Lower jaw of a surgical stapler, 1,000 a year. Datum: wrist centre, x to the tip, z up, in mm.

- It enters an 11.9 bore sleeve up to x = 28 and butts on the wrist's cheeks at x = 10.9. Four 3 mm plugs at x = 14 and 19.5, y ±4.3 outward, hold it.
- The upper jaw pivots on a 1.97 pin at x = 26, z = 0. Its tails, y ±1.7 to ±3.9, start at x = 12.1 and dip as it opens 20°.
- A cam slides under them on a floor at z = −2, to x = 23.7. It is drawn back to clamp, and then presses on tails and floor at x = 13.8.
- A screw tip, 1.4 across, thrusts at x = 25, z = 4.05. A 2.2 shaft passes at z = −4.05; its 3.4 collar, 0.6 thick, runs against a wall at x = 7.6, and the jaw must hold it there with 0.3 of float.
- The cartridge, 10.64 across, fills x = 28.85 to 81.5, deck at z = 0.8. It has lugs 1.94 wide at x = 76, down to z = −0.35, and detents at x = 71, centred at z = −0.35 and 1.1 across where they enter the jaw. Closed gap at its heel: 1.

Load: 90 N at x = 81, for which the cam presses on its floor with 405 N. Must pass a 13.2 bore.

The bore and the cartridge leave little wall, so the jaw is a turned trough, 12.5 mm outside and 10.7 mm inside, or 0.9 mm thick. I mark it with shallow grooves at 38 and 76.9 mm. The second shows where the cut ends: the knife runs on to 76.9 mm, and a groove at 76 would stand 0.9 mm short of that. The upper jaw's groove must match, so I ask its designer to move it from 76 to 76.9 mm. The first is the trough's weak place: 90 × 43 = 3,870 N mm on a wall thinned to 0.75 mm gives about 265 MPa. Hardened 420 at 44 HRC carries that, and it also resists the cam's rubbing.

Behind the trough the spigot is 11.8 mm. Slots guide the upper jaw's tails with 0.025 mm at their outer flanks, and two pits let the tails dip. Between the pits stands a rail 3.15 mm wide and 3.9 mm deep, bored 2.4 mm for the shaft. The cam presses on it 4.8 mm from its root: 405 × 4.8 = 1,944 N mm gives about 310 MPa, more than in the trough, and the same steel carries it. A solid bridge ahead of the cam takes the screw's thrust in a 1.6 mm blind hole.

The walls step from z = 0.8 up to 1.8 mm behind x = 35.5. That ledge sets the 1 mm gap at the heel.

Two notches and two 1.2 mm holes hold the cartridge, and 0.25 mm bevels lead its detents in. The piece is turned, milled, then quenched in air to limit distortion, and tempered to 44 HRC. So thin and open a piece can still move by more than the tails' 0.025 mm, or the 0.03 mm that the cartridge has on each side, so the slots' outer walls and the trough's inside keep 0.1 mm of stock and are milled to size after that, with the trough held in a cradle.

The model, in CadQuery:

```python
"""Channel. The lower jaw: a trough with notches and snap holes for the reload, and behind it the anvil's pivot and the cam's track.
Its ledge sets the gap at the heel; the open anvil's tails dip into two pits. Its walls butt on the jaw base, which sets the end float of both screws."""

import cadquery as cq
from math import sqrt

INNER_MODULE = 0.3
INNER_TEETH = 42
PINION_TEETH = 15
SHAFT_D = 12.5
DRIVE_OFFSET = INNER_MODULE * (INNER_TEETH - PINION_TEETH) / 2
BASE_WALL, CHEEK_END, THRUST_COLLAR, END_FLOAT = (5.2, 7.6), 10.9, (3.4, 0.6), 0.3
CORE_D = 11.8
CORE_END = 28.2
PLUG_X = (14, 19.5)
PLUG_D = 3
PLUG_Y = (4.3, 6.1)
PIVOT_X = 26
PIVOT_HOLE = 2
CAM_L = 7.3
CAM_TRAVEL = 8.8
CAM_FLOOR = -2
CLAMP_PIVOT = (1.4, 25)
FIRE_D = 2.2
CHANNEL_FROM = BASE_WALL[1] + THRUST_COLLAR[1] + END_FLOAT
BRIDGE = (BASE_WALL[1] + CAM_L + CAM_TRAVEL, 27.6)
TAIL_Y = (1.7, 3.9)
TAIL_PLAY = 0.025
DECK = 0.8
GAP = 1
GAP_LEDGE = 35.5
RELOAD_D, RELOAD_FROM, CHANNEL_END, JAW_MARKS = 10.7, 28.8, 81.5, (38, 76.9)  # the knife's edge stops at the second mark
RELOAD_LUG, RELOAD_SNAP, LIP_LEAD = (76, 2, 1.2), (71, -0.4, 1.2), 0.25  # notch: x, width, depth; hole: x, z, diameter
ANVIL_FACE = DECK + GAP


def block(x, y, z):
    """A box between the given limits."""
    return cq.Workplane(origin=(min(x), min(y), min(z))).box(abs(x[1] - x[0]), abs(y[1] - y[0]), abs(z[1] - z[0]), centered=False)


def grooved(r, depth, start, end):
    return [(r, start), (r - depth, start), (r - depth, end), (r, end)]


def marked(r, start, end):
    """A turned outside from start to end, with the lines that show where the six rows of staples begin and where the cut ends."""
    return [(r, start), *[point for x in JAW_MARKS for point in grooved(r, 0.15, x - 0.25, x + 0.25)], (r, end)]


CHANNEL_PROFILE = [(0, CHANNEL_FROM), (CORE_D / 2 - 0.2, CHANNEL_FROM), (CORE_D / 2, CHANNEL_FROM + 0.2), (CORE_D / 2, CORE_END),
                   *marked(SHAFT_D / 2, CORE_END, CHANNEL_END - 0.3), (SHAFT_D / 2 - 0.3, CHANNEL_END),
                   (RELOAD_D / 2, CHANNEL_END), (RELOAD_D / 2, RELOAD_FROM), (0, RELOAD_FROM)]
FIRE_WAY, CLAMP_WAY, CLAMP_SEAT = FIRE_D + 0.2, CLAMP_PIVOT[0] + 0.2, CLAMP_PIVOT[1] + END_FLOAT - 0.05  # all leave room for the channel's play in the sleeve
TAIL_SLOT, TAIL_PIT = (TAIL_Y[0] - 5 * TAIL_PLAY, TAIL_Y[1] + TAIL_PLAY), 18.6  # the outer walls guide the anvil's ground flanks
LIP_Y, LIP_FROM = sqrt((RELOAD_D / 2) ** 2 - (DECK - LIP_LEAD) ** 2), GAP_LEDGE + 2

(inner, outer), (x, width, depth), (snap_x, snap_z, snap_d) = TAIL_SLOT, RELOAD_LUG, RELOAD_SNAP
channel = (
    cq.Workplane("XZ")
    .polyline([(along, -r) for r, along in CHANNEL_PROFILE])
    .close()
    .revolve(360, (0, 0, 0), (1, 0, 0))
    .cut(block((GAP_LEDGE, 90), (-7, 7), (DECK, 7)))
    .cut(block((BRIDGE[1], 90), (-7, 7), (ANVIL_FACE, 7)))
    .cut(block((0, BRIDGE[0]), (-outer, outer), (CAM_FLOOR, 7)))
    .cut(cq.Workplane("YZ", origin=(0, 0, -DRIVE_OFFSET)).circle(FIRE_WAY / 2).extrude(40))
    .cut(cq.Workplane("YZ", origin=(20, 0, DRIVE_OFFSET)).circle(CLAMP_WAY / 2).extrude(CLAMP_SEAT - 20))
    .cut(cq.Workplane("XZ", origin=(PIVOT_X, 0, 0)).circle(PIVOT_HOLE / 2).extrude(7, both=True))
    .cut(block((x - width / 2, x + width / 2), (-7, 7), (DECK - depth, 7)))
    .cut(cq.Workplane("XZ", origin=(snap_x, 0, snap_z)).circle(snap_d / 2).extrude(7, both=True))
)
for side in (-1, 1):
    plugs = (
        cq.Workplane("XZ", origin=(0, side * PLUG_Y[0], 0))
        .pushPoints([(plug, 0) for plug in PLUG_X])
        .circle(PLUG_D / 2)
        .extrude(-side * (7 - PLUG_Y[0]))
    )
    channel = (
        channel
        .cut(block((0, RELOAD_FROM + 1), (side * inner, side * outer), (CAM_FLOOR, 7)))
        .cut(block((0, TAIL_PIT), (side * inner, side * outer), (-7, 7)))
        .cut(block((0, CHEEK_END), (side * inner, side * 7), (-7, 7)))
        .cut(plugs)
    )

# leads the reload's detents in
lead = (
    cq.Workplane("YZ", origin=(LIP_FROM, 0, 0))
    .polyline([(LIP_Y - 1, DECK - LIP_LEAD - 1), (LIP_Y + LIP_LEAD, DECK),
               (-LIP_Y - LIP_LEAD, DECK), (1 - LIP_Y, DECK - LIP_LEAD - 1)])
    .close()
    .extrude(CHANNEL_END - LIP_FROM)
)

result = channel.cut(lead)
```
